Hold a 20 kg starter battery down on a steel deck. Its case is 175 mm wide and 190 mm high, with 4 mm radii along the long top edges. Two ribs, 6 mm high, cross the lid either side of its middle, 40.2 mm apart. The terminals are 115 mm from the middle, toward the ends of the case.

The deck has a hole for an M8 bolt at the middle of each long side, 115.5 mm from the battery's centre line.

The machine crawls over rough ground: reckon with 400 N upward on the battery. It must come off with ordinary spanners when the battery is changed. 100 a year.

A hoop over the middle of the case stays well away from both terminals. It is a 40 mm wide strip, so it drops between the lid's ribs, and they keep it from wandering.

The strip is 2 mm S235, bent four times into a hat. It is 175.2 mm wide inside, with 2 mm inside radii that clear the rounded case edges. The feet turn outward on the deck, each with a 9 mm hole for its M8 bolt.

The feet are the weak place. Half of 400 N acts about 19.5 mm from the edge of the bolt head: 200 x 19.5 / (40 x 2² / 6) = 146 MPa, against a yield of 235.

The inside height equals the battery's 190 mm, so the clamp is hard. A case that is slightly tall gets pinched, and a low one can rattle. A rubber strip under the hoop would cure a rattle.

The model, in build123d:

```python
"""Battery strap."""

import math
from build123d import *

SKIN = 2
BATTERY = (300, 175, 190)
CLEAR = {3: 3.4, 5: 5.5, 6: 6.6, 8: 9, 10: 11, 12: 13.5, 16: 17.5}
CUT = Mode.SUBTRACT


def joined(arcs):
    """A face bounded by arcs (start, middle, end) and the straight lines between them."""
    edges = []
    for (a, m, b), following in zip(arcs, arcs[1:] + arcs[:1]):
        if (a - b).length > 1e-6:
            edges.append(Edge.make_three_point_arc(a, m, b))
        if (b - following[0]).length > 1e-6:
            edges.append(Edge.make_line(b, following[0]))
    face = Face(Wire(edges))
    return face if face.normal_at().Z > 0 else -face


def outline(*corners):
    """A polygon of corners (x, y) or (x, y, fillet radius)."""
    points, arcs = [Vector(c[0], c[1]) for c in corners], []
    for k, corner in enumerate(corners):
        p, r = points[k], corner[2] if len(corner) > 2 else 0
        a, b = (points[k - 1] - p).normalized(), (points[(k + 1) % len(points)] - p).normalized()
        half = math.acos(max(-1, min(1, a.dot(b)))) / 2
        arcs.append((p + a * (r / math.tan(half)), p + (a + b).normalized() * (r / math.sin(half) - r), p + b * (r / math.tan(half))) if r else (p, p, p))
    return joined(arcs)


def folded(path, t, r):
    """The section of a bent sheet: one face follows path, the metal lies to its left, and r is the inside radius."""
    points = [Vector(p) for p in path]
    lefts = [Vector(0, 0, 1).cross((b - a).normalized()) for a, b in zip(points, points[1:])]
    face, back = [path[0]], [tuple(points[0] + lefts[0] * t)[:2]]
    for p, a, b in zip(points[1:], lefts, lefts[1:]):
        inward = a.cross(b).Z > 0
        face.append((p.X, p.Y, r + t if inward else r))
        back.append((*tuple(p + (a + b) * (t / (1 + a.dot(b))))[:2], r if inward else r + t))
    return outline(*face, path[-1], tuple(points[-1] + lefts[-1] * t)[:2], *back[::-1])


def bores(d, points, z0, z1):
    """Upright holes in the open part."""
    add([Solid.make_cylinder(d / 2, z1 - z0, Plane((x, y, z0))) for x, y in points], mode=CUT)


STRAP_FEET = [(0, -BATTERY[1] / 2 - 28), (0, BATTERY[1] / 2 + 28)]

w, h, foot = BATTERY[1] / 2 + 0.1, BATTERY[2], STRAP_FEET[1][1] + 16
with BuildPart() as part:
    with BuildSketch(Plane.YZ):
        add(folded([(-foot, 0), (-w, 0), (-w, h), (w, h), (w, 0), (foot, 0)], SKIN, SKIN))
    extrude(amount=20, both=True)
    bores(CLEAR[8], STRAP_FEET, 0, SKIN)

result = part.part
```
